- Foot of a U-shaped carrier on a firefighting robot's hull. Two arms rise from its ends and hold the rails for cargo.
- Datum: middle of the bar, on its centreline.
- Arms: 38.1 mm square aluminium tube, leaning outward 25° from upright. Their centrelines meet the bar's 151.8 mm to each side.
- Hull top: aluminium, 19.05 mm below the centreline; it rounds down to the rear from 5 mm ahead of the centreline. The housing's wall stands 45 mm ahead of the centreline.
- A spray head with an M12 × 1 thread stands on top, 60 mm to the left; a hose feeds it directly.
- Load: 981 N down on each rail, when all 200 kg of cargo rests on this end. The rail lies 73 mm outside the joint.
- Outdoors, wet. Quantity: 20 a year.

Each arm brings 981 N × 73 mm = 72 N m into the end of the bar. A 38.1 mm square tube with 3 mm walls has a section modulus of about 4,500 mm³, so this bends it with 16 MPa, and with about 20 MPa at the spray head's hole. That leaves room for the strength that 6061-T6 loses beside a weld.

The section matches the arms, so the joints can be plain mitres with the full tube wall on both sides. The arm stands at 115° to the bar; half of that puts each cut 32.5° off square. The bar is 328 mm long underneath and 279 mm on top.

It is sawn from stock tube and needs no fixture of its own. The only other work is the tapped hole for the spray head. The 3 mm wall gives that thread three turns, which is enough for a light head whose water comes by hose.

The part in build123d (millimetres):

```python
"""Rear cross bar. x runs to the robot's left, y up and z forward."""

import math
from build123d import *

HULL_Z = 178
HULL_R = 112
DECK_Z = HULL_Z + HULL_R
TUBE = 38.1
TUBE_WALL = 3
LEAN = 25
RAIL_Y = 225
RAIL_Z = 466
FRAME_Z = DECK_Z + TUBE / 2
FRAME_Y = RAIL_Y - (RAIL_Z - FRAME_Z) * math.tan(math.radians(LEAN))
SPRAY_Y = 60
DOWN = (Align.CENTER, Align.CENTER, Align.MAX)
X, Y, Z = Vector(1, 0, 0), Vector(0, 1, 0), Vector(0, 0, 1)
MIDDLE = [(0, 0)]


def frame(origin, z=Z, x=X):
    return Location(Plane(origin, x_dir=x, z_dir=z))


def polar(radius, angle):
    return radius * math.cos(math.radians(angle)), radius * math.sin(math.radians(angle))


def drill(face, spots, diameter, depth):
    """Holes down from a face of the piece being built."""
    with Locations(*[face * Pos(*spot) for spot in spots]):
        Cylinder(diameter / 2, depth, align=DOWN, mode=Mode.SUBTRACT)


def square_tube(side, wall):
    with BuildSketch(Plane.YZ) as section:
        RectangleRounded(side, side, wall)
        Rectangle(side - 2 * wall, side - 2 * wall, mode=Mode.SUBTRACT)
    return section.sketch


MITRE = (90 - LEAN) / 2


def mitred_tube(start, start_angle, end, end_angle):
    with BuildPart() as bar:
        extrude(square_tube(TUBE, TUBE_WALL), amount=2 * end, both=True)
        split(bisect_by=Plane((start, 0, 0), z_dir=(*polar(1, -start_angle), 0)))
        split(bisect_by=Plane((end, 0, 0), z_dir=(*polar(-1, -end_angle), 0)))
    return bar.part


def make_front_cross_bar():
    return mitred_tube(-FRAME_Y, MITRE, FRAME_Y, -MITRE)


with BuildPart() as bar:
    add(make_front_cross_bar())
    drill(frame((SPRAY_Y, TUBE / 2, 0), z=Y), MIDDLE, 12, TUBE_WALL)

result = bar.part
```
